Fifteen leads, with hoses and a laser fibre among them, climb the outside of a robot's link arm and need protection from knocks. Heights count from the shoulder axis up the link; the elbow axis is at 850 mm. Two standard clamps for 48 mm tube, each 30 wide, hold it at 250 and 660 mm, on a line 20 mm behind the two axes. The bundle comes in from the front, rising at 45° from about 120 mm below the shoulder axis, and leaves near the elbow axis, leaning 25° backward. Its thickest cable is 12 mm, and the fibre must not bend tighter than 150 mm radius. The arm swings quickly in dusty halls. We need 20 a year.

The bundle is pulled through once and then must not chafe, so I want one smooth tube without joints. Steel tube of 48 mm with a 2 mm wall fits the clamps and leaves a 44 mm bore. The fifteen leads fill about 36% of it, which leaves room to pull them through.

The fibre sets both bends: 175 mm radius on the centre line. Nothing in the bore holds it there: pulled tight, it lies against the inside of the bend. Bends of 150 mm would leave it a radius of only about 130 mm there and miss its limit by about 20 mm; 175 mm leaves 153 mm even at the bore's inner wall. One tool then makes the 45° bend at the bottom and the 25° bend at the top, over a mandrel so that the bore stays round. Between them the tube is straight from 68 to 679 mm, so both clamps grip a straight part; the upper one ends 4 mm below the bend. Each end runs on straight for 96 mm, which points the leads the right way and gives end fittings a hold. It is S235, powder coated. A corrugated hose would need more clamps to keep its line as the arm swings.

CAD program (CadQuery, mm):

```python
"""Conduit."""

import math
import cadquery as cq

SHEET = 2
CONDUIT_D = 48
CONDUIT_Y = -20
CONDUIT_BEND = 175  # leaves 153 at the bore's inner wall, where the fibre lies when pulled tight; it bears 150
CONDUIT_Z, CONDUIT_TURNS, CONDUIT_ENDS = (68, 679), (45, 25), 96


def polar(r, angle):
    return r * math.cos(math.radians(angle)), r * math.sin(math.radians(angle))


def conduit_path():
    """Ends of the lines (y, z) in the conduit's centre line, from the shoulder up."""
    (z0, z1), (low, high) = CONDUIT_Z, CONDUIT_TURNS
    reach = [CONDUIT_BEND * math.tan(math.radians(a / 2)) for a in CONDUIT_TURNS]

    def below(r):
        y, z = polar(r, low - 90)
        return CONDUIT_Y + y, z0 - reach[0] + z

    def above(r):
        y, z = polar(r, 90 + high)
        return CONDUIT_Y + y, z1 + reach[1] + z

    return [
        below(reach[0] + CONDUIT_ENDS),
        below(reach[0]),
        (CONDUIT_Y, z0),
        (CONDUIT_Y, z1),
        above(reach[1]),
        above(reach[1] + CONDUIT_ENDS),
    ]


points = conduit_path()
path = (
    cq.Workplane("YZ")
    .moveTo(*points[0])
    .lineTo(*points[1])
    .tangentArcPoint(points[2], relative=False)
    .lineTo(*points[3])
    .tangentArcPoint(points[4], relative=False)
    .lineTo(*points[5])
    .wire()
)

start = cq.Plane(
    origin=(0, *points[0]),
    xDir=(1, 0, 0),
    normal=(0, *polar(1, 90 + CONDUIT_TURNS[0])),
)
conduit = (
    cq.Workplane(start)
    .circle(CONDUIT_D / 2)
    .circle(CONDUIT_D / 2 - SHEET)
    .sweep(path)
)

result = conduit
```
